A robot's column must turn 185° each way, then meet something solid if control and brakes fail. That something is this sliding stop, 500 a year.

It travels 112 mm each way along a straight rail, screwed to a flat seat on the base. Heights count from that seat. The rail is 30 mm thick with a 60 mm wide slot; underneath, the slot widens to 81 mm up to a height of 14 mm. The stop must not lift out.

Rubber buffers of 36 mm diameter on the column strike it from either side, centred at 72 mm height. They push it to the slot's end, where it takes about 220 kN. It must slide freely in dust, stay upright when pushed high up, and survive the blow; the buffers are renewed afterwards.

At the slot's end the stop is a short cantilever: 220 kN acts 42 mm above the rail. A pin of 59.8 mm, which leaves 0.2 mm in the slot, then bears 220,000 × 42 / 20,995 mm³ = 440 MPa. Mild steel would bend, so it is turned from 42CrMo4 bar sold hardened and tempered, with a yield of about 550 MPa at this size. No heat treatment follows to distort it.

The pin is 92 mm high, so the whole buffer, which reaches 90, lands on it. Its foot keeps the bar's 110 mm and is milled to 80 across two flats. The flats keep it from turning in the 81 mm way, and the 110 mm along the travel keeps the pin from tipping and jamming when it is pushed. The foot is 13.5 mm thick, which leaves 0.5 mm under the rail's ledge. A 0.8 mm radius joins pin and foot.

The model, in CadQuery:

```python
"""Trailing stop."""

import cadquery as cq

EASY_PLAY = 0.2
STOP_PIN = 60

STOP_FOOT, STOP_FLATS, STOP_HEIGHT = (110, 14), 80, 92  # the long foot keeps the pin from tipping

(foot, high), pin = STOP_FOOT, (STOP_PIN - EASY_PLAY) / 2
radius = 0.8

stop = (
    cq.Workplane("XZ")
    .moveTo(0, 0)
    .lineTo(foot / 2 - 1, 0)
    .lineTo(foot / 2, 1)
    .lineTo(foot / 2, high - 0.5)
    .lineTo(pin + radius, high - 0.5)
    .tangentArcPoint((pin, high - 0.5 + radius), relative=False)
    .lineTo(pin, STOP_HEIGHT - 2)
    .lineTo(pin - 2, STOP_HEIGHT)
    .lineTo(0, STOP_HEIGHT)
    .close()
    .revolve(360, (0, 0), (0, 1))
)

flats = (
    cq.Workplane("XY")
    .pushPoints([(0, -STOP_FLATS / 2 - 16), (0, STOP_FLATS / 2 + 16)])
    .rect(foot, 32)
    .extrude(high)
)

result = stop.cut(flats)
```
